The shaker's crank drives this part round a 3 mm circle, and the plate tray is bolted on top of it. 3,000 a year.

Datum is the crank bearing's axis and its lower face. The bearing is 26 mm in diameter and 12 mm high. Its outer ring is held here, and an M5 screw with a 15 mm washer on its top must be reached from above. The tray's floor, 181 by 268 mm, lies 16.5 mm above the datum; its four M3 screws are 22 mm out on the x and y axes.

Two guide leaves, upright and 9 mm high, are clamped at x -32 with their inner faces at y ±19, by M3 screws 6.5 mm apart and 5 mm up. Their upper edges need lining up. Elsewhere, parts beneath reach 10 mm above the datum.

Tray and plates weigh 0.87 kg and pull sideways with 17 N at 1,100 rpm.

The tray must stay level while 17 N circles above the bearing, so I want a stiff path from a wide plate to a deep hub. It is one A380 die casting: a plate 97 x 104 x 3.5 mm, and a hub that surrounds the whole height of the bearing with a 2.5 mm wall. A ring 66 mm across and two cross ribs stiffen the plate. They are only 2.5 mm deep, which keeps them 0.5 mm above the parts below.

The bearing's seat is bored to 26.03 mm, a gap for retaining compound. Above it the hole narrows, which leaves a shoulder for the outer ring and still lets screw, washer and key through.

Two lugs, joined by a web, reach down for the guide leaves. Their faces are cast with 0.5 mm of stock and milled square, with a ledge on the upper side for the leaf's edge. The tray's M3 holes go through small bosses, which give the threads 6 mm.

CAD program (CadQuery, mm):

```python
"""Table. The origin is on the bearing's axis, 3.5 mm below the datum: the bearing's lower face is at z = 3.5."""

from math import radians, tan
import cadquery as cq

WALL = 3
BOSS_DRAFT = 1.5
DECK_Z = 78.5
PLAY = 0.2
STOCK = 0.5
BEARING_D = 26
BEARING_W = 12
BEARING_Z = 82
SEAT_D = BEARING_D + 0.03
LEAF_L = 78
LEAF_H = 9
LEAF_Z = 8.5
CLAMP_L = 14
CLAMP_PITCH = 6.5
SEAT_T = 5
CROSS_LEAF_Y = 19
CLAMP_X = (LEAF_L - CLAMP_L) / 2
WEB_T = 2.5
TABLE, TABLE_Z, TABLE_T, TABLE_RING, TABLE_RING_H, TABLE_HUB, SEAT_LEAD_IN = (97, 104), 16.5, 3.5, 66, 2.5, 31, 0.5
POST_R = 22
POSTS = [(POST_R, 0), (0, POST_R), (-POST_R, 0), (0, -POST_R)]
CLAMP_HOLES = [(s * CLAMP_PITCH / 2, 0) for s in (-1, 1)]


def slope(angle):
    return tan(radians(angle))


def boss(x, y, z, d, height, draft=BOSS_DRAFT):
    """A round boss that widens from its free end at z to its root."""
    return cq.Solid.makeCone(d / 2, d / 2 + height * slope(draft), height, cq.Vector(x, y, z))


def pad(x, y, z, size, height, draft, r=0):
    """A drafted block that stands on z, or hangs from it if its height is negative."""
    inset = abs(height) * slope(draft)
    start = cq.Sketch().rect(*size)
    end = cq.Sketch().rect(size[0] - 2 * inset, size[1] - 2 * inset)
    if r:
        start = start.vertices().fillet(r)
        end = end.vertices().fillet(r - inset)
    return (
        cq.Workplane(origin=(x, y, z))
        .placeSketch(start, end.moved(cq.Location(cq.Vector(0, 0, height))))
        .loft(ruled=True)
    )


def seat_block(side, z, height):
    """The drafted block behind one end of a leaf, from its free end at z, with stock on the leaf's seat."""
    y = side * (CROSS_LEAF_Y + STOCK - SEAT_T / 2)
    return pad(-CLAMP_X, y, z, (CLAMP_L - 1, SEAT_T), height, -BOSS_DRAFT)


def seat_cut(side):
    """Each seat is milled square and tapped. It is open below; on the other side a ledge lines up the leaf's edge."""
    milled = cq.Workplane(origin=(-CLAMP_X, side * (CROSS_LEAF_Y + 1), LEAF_Z - PLAY)).box(
        CLAMP_L + 2, 2, LEAF_H + 2 * PLAY
    )
    screws = (
        cq.Workplane("XZ", origin=(-CLAMP_X, side * CROSS_LEAF_Y, LEAF_Z))
        .pushPoints(CLAMP_HOLES)
        .circle(1.5)
        .extrude(side * (SEAT_T + 0.5))
    )
    return milled.union(screws)


def table_casting():
    hub_z, low = BEARING_Z - DECK_Z, LEAF_Z - LEAF_H / 2
    ring_z = TABLE_Z - TABLE_RING_H
    table = (
        pad(0, 0, TABLE_Z + TABLE_T, TABLE, -TABLE_T, 5, r=2)
        .union(boss(0, 0, ring_z, TABLE_RING, TABLE_RING_H, 3))
        .cut(boss(0, 0, ring_z, TABLE_RING - 2 * WALL, TABLE_RING_H, -3))
    )
    # ribs, screw bosses, bearing hub and the lugs of the cross leaves
    for size in ((TABLE_RING - WALL, WALL), (WALL, TABLE_RING - WALL)):
        table = table.union(pad(0, 0, TABLE_Z, size, -TABLE_RING_H, 3))
    for x, y in POSTS:
        table = table.union(boss(x, y, ring_z, 7, TABLE_RING_H, 3))
    table = table.union(boss(0, 0, hub_z, TABLE_HUB, TABLE_Z - hub_z))
    for side in (-1, 1):
        table = table.union(seat_block(side, low, TABLE_Z - low))
    table = table.union(pad(-CLAMP_X, 0, TABLE_Z, (WEB_T, 2 * CROSS_LEAF_Y - SEAT_T), low - TABLE_Z, 2))
    return table.cut(boss(0, 0, hub_z, BEARING_D - 2.2, TABLE_Z + TABLE_T - hub_z, -2))


bearing_z = BEARING_Z - DECK_Z
bearing_seat = cq.Workplane(origin=(0, 0, bearing_z)).circle(SEAT_D / 2).extrude(BEARING_W)
lead_in = cq.Solid.makeCone(SEAT_D / 2 + SEAT_LEAD_IN, SEAT_D / 2, SEAT_LEAD_IN, cq.Vector(0, 0, bearing_z))
post_holes = cq.Workplane().pushPoints(POSTS).circle(1.5).extrude(2 * TABLE_Z)

table = table_casting().cut(bearing_seat).cut(lead_in).cut(post_holes)
for side in (-1, 1):
    table = table.cut(seat_cut(side))

result = table
```
